Design the piece that holds and adjusts the idler of a linear module's drive belt. x is from the module's idler end, y from the centre line, z from the mounting face.

It stands on the base at z 20, on M5 threads at x 13, 33, 53, y ±39. An end cap closes it off at x 5. The idler has 42 mm flanges and is 27 wide with its shims. Its axle, 12 x 63, lies across at x 45, z 44.8 and must move 5 mm toward the cap and 3 mm back. The axle has M5 cross threads at y ±26.5, and the belt pulls it with up to 1,000 N. Two bumpers with M6 studs seat at x 60, y ±31, z 57; a crash puts 11.5 kN on the pair. The cover rests at z 80, with M3 screws at x 16, y ±21, and slopes down outside y ±30. 500 a year, adjustable with the cap off.

The axle's cross threads suggest the layout: two M5 screws with their heads toward the cap pull the axle outward, each with its own setting, so the belt can also be steered. Two M4 set screws at y ±18 push back and lock it.

The block is a fork. A slot 27.2 wide takes the idler, and a 9 mm web joins the arms at the cap end. The axle slides in a guide 12.05 high and 69 wide. The guide's floor at x 34 gives exactly the 5 mm of take-up.

In a crash the bumpers push 37 mm above the base. Tilting about the cap-end edge loads the two M5 screws nearest the bumpers with about 3.2 kN each, so all six are used, and the block is 55 long. The outer parts are stepped down to z 71 under the cover's slope, while a post 56 wide carries the cover at z 80.

I mill it from 6061-T6 bar, since its top and both ends have features, then tumble and anodise it.

The part in CadQuery (millimetres):

```python
"""Tension block."""

import math
import cadquery as cq

HEIGHT = 84
CAP_T = 5
SEAT_Z = 20
RAIL_Y = 39
MAIN_PITCH = 5
MAIN_TEETH = 20
IDLER_TEETH = 24
MAIN_R, IDLER_R = (n * MAIN_PITCH / math.tau for n in (MAIN_TEETH, IDLER_TEETH))
MAIN_FACE = 22
MAIN_FLANGE = 1.5
WHEEL_W = MAIN_FACE + 2 * MAIN_FLANGE
IDLER_X = 45
AXIS_Z = 48
IDLER_Z = AXIS_Z + MAIN_R - IDLER_R  # the upper run is level
COVER_T = 4
COVER_SCREW_X, COVER_SCREW_Y = (16, 823), 21
UNDER_COVER = HEIGHT - COVER_T
COVER_SCREWS = [(x, s * COVER_SCREW_Y) for x in COVER_SCREW_X for s in (-1, 1)]
TENSION_END, TENSION_W, POST_W, STEP_Z, TENSION_WEB, GAP_R = 60, 92, 56, 71, 9, 7.5
TENSION_SCREWS = [(x, s * RAIL_Y) for x in (13, 33, 53) for s in (-1, 1)]
SHIM_T = 1
IDLER_GAP = WHEEL_W + 2 * SHIM_T + 0.2
AXLE_D = 12
TAKE_UP = 5
GUIDE_W, GUIDE_H, GUIDE_R, GUIDE_END = 69, AXLE_D + 0.05, 3.5, IDLER_X - TAKE_UP - AXLE_D / 2
JACKS, JACK_SINK = [(s * 26.5, IDLER_Z) for s in (-1, 1)], 9  # they pull the axle
AXLE_LOCKS, AXLE_LOCK_SINK = [(s * 18, IDLER_Z) for s in (-1, 1)], 16  # they push it back against the jack screws
BUMPER_THREAD = 6
BUMPERS = [(s * 31, 57) for s in (-1, 1)]
SCREW = {3: (0.5, 3.4, 6.5, 3.5, 5.5, 2.5), 4: (0.7, 4.5, 8, 4.5, 7, 3), 5: (0.8, 5.5, 9.5, 5.5, 8.5, 4), 6: (1, 6.6, 11, 6.5, 10, 5)}
THREAD = {3: 8, 4: 12, 5: 12.5, 6: 14}  # usual depth of a blind thread


def core(d):
    return round(d - SCREW[d][0], 1)


def drilled(d, depth):
    return depth + 3 * SCREW[d][0]


def holes(face, points, d, depth):
    """Drills along the normal of the face, or against it if the depth is negative."""
    return face.pushPoints(points).circle(d / 2).extrude(depth)


def tapped(face, points, d):
    """Blind threads in a face that looks along its normal."""
    depth = THREAD[d]
    return holes(face, points, d, -depth).union(holes(face, points, core(d), -drilled(d, depth)))


block = cq.Workplane("XY", origin=(CAP_T, 0, SEAT_Z)).box(
    TENSION_END - CAP_T, TENSION_W, UNDER_COVER - SEAT_Z, centered=(False, True, False)
)

idler_gap = (
    cq.Workplane("XY", origin=(CAP_T + TENSION_WEB, 0, SEAT_Z))
    .box(TENSION_END, IDLER_GAP, UNDER_COVER - SEAT_Z, centered=(False, True, False))
    .edges("|Z")
    .fillet(GAP_R)
)
steps = (
    cq.Workplane("XY", origin=(0, 0, STEP_Z))
    .pushPoints([(TENSION_END / 2, s * (POST_W + TENSION_W) / 4) for s in (-1, 1)])
    .box(TENSION_END, (TENSION_W - POST_W) / 2, HEIGHT, centered=(True, True, False))
)
axle_guide = (
    cq.Workplane("YZ", origin=(GUIDE_END, 0, IDLER_Z))
    .rect(GUIDE_W, GUIDE_H)
    .extrude(TENSION_END - GUIDE_END)
    .edges("|X")
    .fillet(GUIDE_R)
)
block = block.cut(idler_gap).cut(steps).cut(axle_guide)

step = cq.Workplane("XY", origin=(0, 0, STEP_Z))
cap_side = cq.Workplane("YZ", origin=(CAP_T, 0, 0))
end = cq.Workplane("YZ", origin=(TENSION_END, 0, 0))
top = cq.Workplane("XY", origin=(0, 0, UNDER_COVER))

block = (
    block
    .cut(holes(step, TENSION_SCREWS, SCREW[5][1], SEAT_Z - STEP_Z))
    .cut(holes(step, TENSION_SCREWS, SCREW[5][2], -SCREW[5][3]))
    .cut(holes(cap_side, JACKS, SCREW[5][1], GUIDE_END - CAP_T))
    .cut(holes(cap_side, JACKS, SCREW[5][2], JACK_SINK))
    .cut(holes(cap_side, AXLE_LOCKS, SCREW[4][1], AXLE_LOCK_SINK))
    .cut(holes(cap_side, AXLE_LOCKS, 4, GUIDE_END - CAP_T))
    .cut(tapped(end, BUMPERS, BUMPER_THREAD))
    .cut(tapped(top, COVER_SCREWS[:2], 3))
)

result = block
```
